A firefighting robot wets itself with a ring of spray nozzles. This part is the standpipe between the solenoid valve and the spray head.

- Below: the valve has a G1 female thread, 18 mm deep, in a hexagon 40 mm across flats. Its top face is the datum.
- Above: the head has an M30x1.5 female thread, 15 mm deep, and sits 114 mm over the datum on the same axis.
- Flow: twelve nozzles of 5 L/min each; pressure up to 16 bar.
- It stands free in spray, soot and radiant heat and carries only the head.
- Nothing else comes near it.
- 120 a year are needed.

Everything here is round and on one axis, with a thread at each end, so the part is turned from 6061-T6 bar and anodised against wet soot.

The nozzles take 12 × 5 = 60 L/min. A 22 mm bore right through passes that at 2.6 m/s, with little loss, and is drilled in one go. The thinnest wall is at the relief behind the M30 thread: 2.8 mm, which 16 bar loads with about 6 MPa.

The G1 end is 15 mm long with its relief and stops at a 48 mm shoulder, which lands on the valve's hexagon. The M30x1.5 end is 11 mm long with its relief and lets the head seat on a 40 mm shoulder at 114 mm.

Between them the body is mostly 56 mm in diameter, with a 62 mm collar and three shallow grooves. That is far more metal than the pressure needs. A wider bore is no way to save it, since it would thin the 2.8 mm wall at the M30 relief. Slimming the outside is: turned down to 40 mm from the top of the 48 mm part up to the head, the body loses about 0.24 kg of its 0.58 kg.

CAD program (CadQuery, mm):

```python
"""Sprayer body."""

import cadquery as cq

EDGE = 0.5
G1 = 33.25
G_RELIEF = 4.2
SPRAYER_D = 56
SPRAYER_LENGTH = 114
SPRAYER_THREAD = 30
BORE = 22
BOTTOM = -15
TOP = SPRAYER_LENGTH + 11


def turned(points):
    """A ring or shaft turned about Z from its half section of radius and z."""
    return cq.Workplane("XZ").polyline(points).close().revolve(360, (0, 0, 0), (0, 1, 0))


def groove(inner, outer, z, width):
    return cq.Workplane("XY", origin=(0, 0, z)).circle(outer / 2).circle(inner / 2).extrude(width)


def open_groove(root, crest, z, width):
    """A groove that a hand meets, with both rims broken."""
    flank = [(root / 2, 0), (crest / 2 - EDGE, 0), (crest / 2 + EDGE, 2 * EDGE)]
    return turned([(r, z - out) for r, out in flank] + [(r, z + width + out) for r, out in flank[::-1]])


# Half section, with a lead-in chamfer on the square outer corners
result = turned([
    (BORE / 2 + EDGE, BOTTOM),
    (G1 / 2 - EDGE, BOTTOM),
    (G1 / 2, BOTTOM + EDGE),
    (G1 / 2, 0),
    (24 - EDGE, 0),
    (24, EDGE),
    (24, 30),
    (31 - EDGE, 30),
    (31, 30 + EDGE),
    (31, 34 - EDGE),
    (31 - EDGE, 34),
    (SPRAYER_D / 2, 34),
    (SPRAYER_D / 2, 98),
    (20, 108),
    (20, SPRAYER_LENGTH - EDGE),
    (20 - EDGE, SPRAYER_LENGTH),
    (SPRAYER_THREAD / 2, SPRAYER_LENGTH),
    (SPRAYER_THREAD / 2, TOP - EDGE),
    (SPRAYER_THREAD / 2 - EDGE, TOP),
    (BORE / 2 + EDGE, TOP),
    (BORE / 2, TOP - EDGE),
    (BORE / 2, BOTTOM + EDGE),
])

result = result.cut(groove(G1 - 3.4, G1 + 1, -G_RELIEF, G_RELIEF))
result = result.cut(groove(SPRAYER_THREAD - 2.4, SPRAYER_THREAD + 1, SPRAYER_LENGTH, 3))
for z in (42, 50, 58):
    result = result.cut(open_groove(SPRAYER_D - 2, SPRAYER_D, z, 3))
```
